- Tyre for a small balancing toy on indoor floors and carpet.
- Datum: wheel centre, z outward along the axle.
- Rim: 60.8 mm diameter, z = -8.2 to 8.2, smooth polycarbonate. A gate mark up to 0.5 mm high lies between z = 3.5 and 4.6.
- Inner side: a fixed shell of radius 28.2 from z = -8.2 to -10.3; keep 0.5 mm away from it.
- Outer side: a dome that turns with the wheel, radius 28.3 from z = 8.2 to 10.2.
- The wheel lifts a ball of 30 mm radius at least 3 mm off the floor.
- Drive: 0.118 N m at stall, 255 rpm, 10.3 N on the floor. The tyre must not creep on the rim, and must fit without adhesive.
- 40,000 a year.

Grip on the floor and on the rim both want a soft material. TPE of Shore A 60 can be injection moulded and stretched off its core.

The bed is moulded at 59.6 mm and stretches 2 % over the rim. With a modulus of 3.6 MPa and a mean section of 3 × 16.4 mm, the hoop pull is 3.5 N. It presses the rim with 2π × 3.5 = 22 N. At a friction of 1 that holds about 0.67 N m, against 0.118.

Lips on both sides of the rim stop the tyre walking off. The inner one is moulded to radius 28.8 and clears the fixed shell by about 0.6 mm or more. The outer one lies close round the dome. A groove in the bed clears the gate mark.

The outside radius of 34 mm gives 4 mm under the ball. The tread is crowned, with 54 cross ribs 0.8 mm high at the crown and a fine bead along each edge.

The model, in FreeCAD:

```python
"""Tyre."""

import FreeCAD as App
import Part
from FreeCAD import Vector

SLACK = 0.2  # room for the tolerances of a stack of mouldings
VESTIGE = 0.5  # room for what is left of a gate
TYRE_R, TYRE_W, TREAD_W, TYRE_EDGE_R, TYRE_LIP_R = 34, 20, 17.6, 32, 28.8
RIBS, RIB_W, RIB_H, TYRE_BEAD = 54, 1.7, 0.8, 0.35
RIM_OUT = 30.4
RIM_W = 16.4
TYRE_STRETCH = 0.6
SPOKE_TOP = 3.5
DOME_SKIRT_R = 28.3
HUB_GATE_H = 1.1  # on the rim, from the top of the spokes outward

ORIGIN, AXIS = Vector(0, 0, 0), Vector(0, 0, 1)


def section(*points):
    """A closed section in the XZ plane. A point with a third value is reached by an arc that has that x halfway up."""
    edges = []
    for a, b in zip(points, points[1:] + points[:1]):
        start, end = Vector(a[0], 0, a[1]), Vector(b[0], 0, b[1])
        if len(b) == 3:
            edges.append(Part.Arc(start, Vector(b[2], 0, (a[1] + b[1]) / 2), end).toShape())
        else:
            edges.append(Part.LineSegment(start, end).toShape())
    return Part.Face(Part.Wire(edges))


half, crown, bed = TREAD_W / 2, TYRE_R - RIB_H, RIM_OUT - TYRE_STRETCH

end, drop = half - 0.6, 1.3
profile = section((crown - 1.7, -end), (TYRE_R - drop, -end), (TYRE_R - drop, end, TYRE_R), (crown - 1.7, end))
rib = profile.translated(Vector(0, -RIB_W / 2, 0)).extrude(Vector(0, RIB_W, 0))
rib = rib.makeFillet(0.5, [e for e in rib.Edges if isinstance(e.Curve, Part.Circle)])

tyre = section((TYRE_LIP_R, -TYRE_W / 2), (TYRE_EDGE_R, -half), (TYRE_EDGE_R, half, crown), (DOME_SKIRT_R + 0.1, TYRE_W / 2), (DOME_SKIRT_R + 0.1, RIM_W / 2),
               (bed, RIM_W / 2), (bed, -RIM_W / 2), (TYRE_LIP_R, -RIM_W / 2)).revolve(ORIGIN, AXIS, 360)
low, high, relief = SPOKE_TOP - SLACK, SPOKE_TOP + HUB_GATE_H + SLACK, RIM_OUT + VESTIGE  # a groove in the bed clears the rim's gate and parting line
tyre = tyre.cut(section((bed, low - 0.6), (relief, low), (relief, high), (bed, high + 0.6)).revolve(ORIGIN, AXIS, 360))
for z in (0.25 - half, half - 0.25):  # a fine bead along each edge of the tread
    tyre = tyre.fuse(Part.makeTorus(TYRE_EDGE_R - 0.1, TYRE_BEAD, Vector(0, 0, z)))
tyre = tyre.multiFuse([rib.rotated(ORIGIN, AXIS, 90 + 360 * k / RIBS) for k in range(RIBS)])

result = tyre
Part.show(result)
```
